A small drive in a robot's elbow end twists the whole forearm, and this part links its output to the hollow plastic forearm shell. Measured from the output face toward the hand, the drive offers a 22 mm pilot 2.5 long, four M2.5 screws and two 3.5 mm pins, 4 mm proud, on a 14 mm circle; the shell's mouth is 54 mm in bore with a wall of about 4 mm, and it runs from -1 to +11.2 mm, while a fixed sleeve ends at -2.5 mm. The drive peaks at 10 N m, a 2 kg load at the hand tilts the joint by about 5 N m, and the shell must come off with hand tools; 1,000 pieces a year.

The job is to widen the joint from a 14 mm circle to 54 mm, where plastic can carry the torque. On the small circle each pin sees 10 / 0.014 = 0.7 kN, which calls for metal. I turn a disc from 6061-T6 and drill it.

It is 53.8 mm across and 12.5 thick, from -1.5 to +11 mm. That fills the shell's mouth and leaves 1 mm to the fixed sleeve. A 1.5 mm recess centres it on the pilot. The four M2.5 screws bear on 2.5 mm of metal at the bottom of deep wells.

Eight radial M2.5 threads, 6.5 mm from the output face, take countersunk screws through the shell. At a radius of 27 mm the peak twist puts 10 / 0.027 / 8 = 46 N on each, and the tilt about as much again, so the plastic round their heads is lightly loaded. With those eight screws out, the shell slides off toward the hand.

The part in OpenSCAD (millimetres):

```openscad
// Forearm hub. The drive's output face is z = -355, and the hand lies toward -z.

$fn = 96;
eps = 0.01;

FOREARM_Z = -355;
RECESS = 1.5;
HUB_D = 54;
EDGE = 0.3;  // chamfer of the outside corners

// M2.5 screws
THREAD = 2.5;
PITCH = 0.45;
CLEAR = 2.9;
BORE = 5.1;

// The drive's output
TUBE = 6;
PILOT = 22;        // pilot in the driven link
OUT_CIRCLE = 14;
OUT_COUNT = 4;
OUT_UNDER = 2.5;   // the link's thickness under the screws' heads
WELL = 9;
PIN_D = 3.5;       // spring pins between the output's screws, which carry the torque
PIN_ANGLES = [0, 180];

// The forearm's ring of screws
RING_COUNT = 8;
RING_Z = FOREARM_Z - 6.5;
RING_HEAD = 30.6;
RING_LENGTH = 8;
RING_GRIP = 3.7;

low = FOREARM_Z - 11;
top = FOREARM_Z + RECESS;

module hub_profile() {
    eye = (TUBE - 0.5) / 2;
    rim = (HUB_D - 0.2) / 2;
    pilot = PILOT / 2;
    polygon([
        [eye, low + EDGE], [eye + EDGE, low],
        [rim - EDGE, low], [rim, low + EDGE],
        [rim, top - EDGE], [rim - EDGE, top],
        [pilot + EDGE, top], [pilot, top - EDGE],
        [pilot, FOREARM_Z],
        [eye + EDGE, FOREARM_Z], [eye, FOREARM_Z - EDGE]
    ]);
}

module out_screw_holes() {
    for (k = [0 : OUT_COUNT - 1])
        rotate([0, 0, (180 + 360 * k) / OUT_COUNT])
            translate([OUT_CIRCLE / 2, 0, 0]) {
                translate([0, 0, -eps])
                    cylinder(d = CLEAR, h = OUT_UNDER + 2 * eps);
                translate([0, 0, OUT_UNDER])
                    cylinder(d = BORE, h = WELL);
            }
}

module pin_holes() {
    for (angle = PIN_ANGLES)
        rotate([0, 0, angle])
            translate([OUT_CIRCLE / 2, 0, -eps])
                cylinder(d = PIN_D, h = FOREARM_Z - low + 2 * eps);
}

// The thread that the screws enter, drilled four pitches past their tips.
module tapped() {
    depth = RING_LENGTH + 4 * PITCH;
    translate([RING_HEAD - depth, 0, RING_Z])
        rotate([0, 90, 0])
            cylinder(d = THREAD, h = depth - RING_GRIP + eps);
}

difference() {
    rotate_extrude() hub_profile();

    translate([0, 0, FOREARM_Z])
        rotate([180, 0, -90]) {
            out_screw_holes();
            pin_holes();
        }

    for (k = [0 : RING_COUNT - 1])
        rotate([0, 0, 360 * k / RING_COUNT])
            tapped();
}
```
